Each arm of a spraying drone ends in a metal tube that is screwed up against a roof of glass-filled nylon, 4.5 mm thick. The screws come from above. This part lies under their heads.

Requirements:
- Two M4 button-head screws, 18 mm apart, with heads 7.6 mm across. The holes in the nylon are 4.5 mm.
- At full thrust the rotor bends the arm up with 50 N m at the body's wall. The screws stand 15 and 33 mm inside that wall on the rear arms, and about 8 mm deeper on the front ones.
- The nylon must not creep under the heads over years of flying.
- It sits under the body's covers, where the rear ones may get an occasional splash.
- 4,000 a year, one shape for all four arms, with no tooling money.

If the inner screw takes the whole moment, it pulls with 50 N m / 33 mm = 1.5 kN. A bare head covers about 30 mm² of nylon round its hole, so the pressure would be 51 MPa, and nylon creeps under that.

One plate under both heads, 32 x 16 mm, spreads the pull. It is 3 mm thick, to stay stiff between head and edge. Through that thickness the pull of a head widens at about 45° to a circle 13.6 mm across, or about 130 mm² of nylon, which brings the pressure down to 12 MPa. What presses for years is the screws' own preload, so they are tightened to only 1.2 N m: 1.2 N m / (0.2 x 4 mm) = 1.5 kN each, again 12 MPa. Glass-filled nylon bears that without creeping much, and full thrust adds to it only for seconds. The outer end is too far off to help the more heavily loaded inner screw, but joining both screws in one plate saves a part and keeps it from turning as they are tightened.

It is laser-cut from 6061-T6 sheet, which needs no tool, and tumbled to take off the burr. The holes are 4.4 mm and the corners have a radius of 3 mm. Under the covers the aluminium can stay bare, as 6061 stands an occasional splash.

The part in build123d (millimetres):

```python
"""Root plate. Spreads the pull of the root screws over the nylon roof, which it meets at z = 0. x runs outward along the arm, from its hinge"""

from build123d import *

ROOT_SCREWS = (-132, -114)
ROOT_PLATE = (-139, -107, -8, 8)
ROOT_PLATE_T = 3


def outline(points, plane=Plane.XY, radius=0, inset=0):
    """A polygon on a plane, drawn in by inset, with rounded corners."""
    if sum(a[0] * b[1] - b[0] * a[1] for a, b in zip(points, [*points[1:], points[0]])) < 0:
        points = points[::-1]
    with BuildSketch(plane) as sketch:
        Polygon(*points, align=None)
        if inset:
            offset(amount=-inset, kind=Kind.INTERSECTION)
        if radius:
            fillet(sketch.vertices(), radius)
    return sketch.sketch


def span(x0, x1, y0, y1):
    return [(x0, y0), (x1, y0), (x1, y1), (x0, y1)]


with BuildPart() as plate:
    extrude(outline(span(*ROOT_PLATE), radius=3), ROOT_PLATE_T)
    with Locations(*[(x, 0) for x in ROOT_SCREWS]):
        Hole(2.2)

result = plate.part
```
